- Left side of a tractor's rear frame; 100 a year, in mud and rain.
- Datum: x back from the steering axis, z from the ground; inner face at y −250.
- Nose plate: back face at x 132, half-width 130, z 215 to 510. Cross walls at x 362 and 1,056 meet it up to z 758.
- Axle tube, 90 mm, at (660, 285), raised into place from below; four M12 at ±80, ±29. It brings 5 kN.
- Roll-bar tube, 80 × 80 mm, passes at (765, 658).
- Battery-lift pivot, 30 mm, at (1,115, 330), with three M8 on a 62 mm circle.
- M8 screws at x 470, 640 and 960, z 734, and at x 338, z 260 and 500.
- Control unit: four M6 at 915 ±65, 550 ±85.
- Cable grommet, 40 mm hole, at (900, 684).
- A spanner must reach the brake behind (934, 285).

One plate can run from the nose to the lift pivot if it bends once. At x 290 it turns inward by about 42°, and its outer edge meets the back of the nose plate. That saves a welded corner in the main load path. It is 8 mm S235, laser-cut and folded over a 12 mm inside radius; the screw holes are then drilled in a jig, and those for M8 and M6, drawn at thread size, are tapped.

The axle slot is 106 mm wide and open at the bottom, so the axle rises straight in with 8 mm to each side of its tube. The roll-bar tube has a close hole of 80.3 mm, for welding all round.

Behind the rear wall the plate narrows to a tongue that keeps 58 mm behind the lift pivot. A window of 190 × 175 mm lets a spanner in to the brake. Three more windows lighten the plate between its fixings.

The model, in CadQuery:

```python
"""Rear side left."""

import math
import cadquery as cq

WALL = 8
EAR = 12
BEND = 12  # inside bend radius
TUBE_PLAY = 0.3
WIDE_GROMMET = 40
CLEAR = {3: 3.4, 4: 4.5, 5: 5.5, 6: 6.6, 8: 9, 10: 11, 12: 13.5, 16: 17.5}  # clearance holes
AXLE_X, AXLE_Z = 660, 285
SIDES = (-1, 1)  # left, right
SPIGOT_D = 90
AXLE_BOLTS = [(a * 80, b * 29) for a in SIDES for b in SIDES]
FRAME_IN = 250
SILL_Z = 165
SEAT_DECK = 770
REAR_NOSE, REAR_KNEE, REAR_MID, REAR_END = 120, 290, 362, 1056
OUTRIGGER_X, OUTRIGGER_Z, OUTRIGGER_TUBE = 765, 658, (80, 80, 5)
SEAT_DECK_BOLTS = [(x, 734) for x in (470, 640, 960)]
STUB_D = 30
STUB_PCD = 62
LIFT = (1115, 330)
SPLASH_BOLTS = [(338, 260), (338, 500)]
INVERTER = (150, 190, 66)
REAR_INVERTER_AT = (915, 550)
FENDER_LEADS = (900, 684)


def polar(d, count, start=0):
    return [(d / 2 * math.cos(a), d / 2 * math.sin(a)) for a in (math.radians(start + 360 * k / count) for k in range(count))]


def feet(size, at=(0, 0), inset=10):
    """The four screws at the corners of a unit."""
    return [(at[0] + a * (size[0] / 2 - inset), at[1] + b * (size[1] / 2 - inset)) for a in SIDES for b in SIDES]


def wall_plane(x=0, z=0):
    return cq.Workplane("XZ", origin=(x, -FRAME_IN, z))


def holes(d, points):
    return wall_plane().pushPoints(points).circle(d / 2).extrude(WALL)


def window(u0, u1, v0, v1, r=10):
    return (
        wall_plane((u0 + u1) / 2, (v0 + v1) / 2)
        .rect(abs(u1 - u0), abs(v1 - v0))
        .extrude(WALL)
        .edges("|Y")
        .fillet(r)
    )


REAR_TOP = SEAT_DECK - 12

toe = (REAR_NOSE + EAR + 5.3, -112)

# the front flange is bent inwards at the knee
run, rise = REAR_KNEE - toe[0], toe[1] + FRAME_IN
flange = math.hypot(run, rise)
angle = math.atan2(rise, run)
setback = BEND * math.tan(angle / 2)
bend_x = REAR_KNEE + setback
bend_bottom = SILL_Z + (225 - SILL_Z) * setback / flange + 1
bend_top = 560 - (560 - 500) * setback / flange - 1


def on_bend(r, a):
    return (bend_x - r * math.sin(a), BEND - FRAME_IN - r * math.cos(a))


side = [
    (bend_x, bend_bottom),
    (1010, SILL_Z),
    (LIFT[0] + 58, LIFT[1] - 50),
    (LIFT[0] + 58, LIFT[1] + 50),
    (REAR_END + WALL, 480),
    (REAR_END + WALL, REAR_TOP),
    (REAR_MID, REAR_TOP),
    (bend_x, bend_top),
]
plate = wall_plane().polyline(side).close().extrude(WALL)

bend = (
    cq.Workplane("XY", origin=(0, 0, bend_bottom))
    .moveTo(*on_bend(BEND, 0))
    .lineTo(*on_bend(BEND + WALL, 0))
    .threePointArc(on_bend(BEND + WALL, angle / 2), on_bend(BEND + WALL, angle))
    .lineTo(*on_bend(BEND, angle))
    .threePointArc(on_bend(BEND, angle / 2), on_bend(BEND, 0))
    .close()
    .extrude(bend_top - bend_bottom)
)

front = (
    cq.Workplane(cq.Plane(origin=(REAR_KNEE, -FRAME_IN, 0), xDir=(run, -rise, 0), normal=(-rise, -run, 0)))
    .polyline([(-setback, bend_bottom), (-setback, bend_top), (-flange, 500), (-flange, 225)])
    .close()
    .extrude(WALL)
)

plate = plate.union(bend).union(front)

# axle notch
plate = plate.cut(
    wall_plane(AXLE_X, AXLE_Z - 100).slot2D(200 + SPIGOT_D + 16, SPIGOT_D + 16, 90).extrude(WALL)
).cut(holes(CLEAR[12], [(AXLE_X + u, AXLE_Z + v) for u, v in AXLE_BOLTS]))

# lift pivot
plate = plate.cut(holes(STUB_D + 0.2, [LIFT])).cut(
    holes(8, [(LIFT[0] + u, LIFT[1] + v) for u, v in polar(STUB_PCD, 3, 90)])
)

tube_x, tube_z = (OUTRIGGER_TUBE[0] + TUBE_PLAY) / 2, (OUTRIGGER_TUBE[1] + TUBE_PLAY) / 2
plate = (
    plate.cut(holes(8, SEAT_DECK_BOLTS + SPLASH_BOLTS))
    .cut(holes(6, feet(INVERTER, REAR_INVERTER_AT)))
    .cut(holes(WIDE_GROMMET, [FENDER_LEADS]))
    .cut(window(800, 990, 225, 400, 40))  # for a spanner on the brake
    .cut(window(420, 530, 235, 620, 40))
    .cut(window(870, 960, 485, 615, 30))  # behind the control unit
    .cut(window(580, 705, 440, 620, 40))
    .cut(
        window(
            OUTRIGGER_X - tube_x,
            OUTRIGGER_X + tube_x,
            OUTRIGGER_Z - tube_z,
            OUTRIGGER_Z + tube_z,
            2 * OUTRIGGER_TUBE[2],
        )
    )
)

result = plate
```
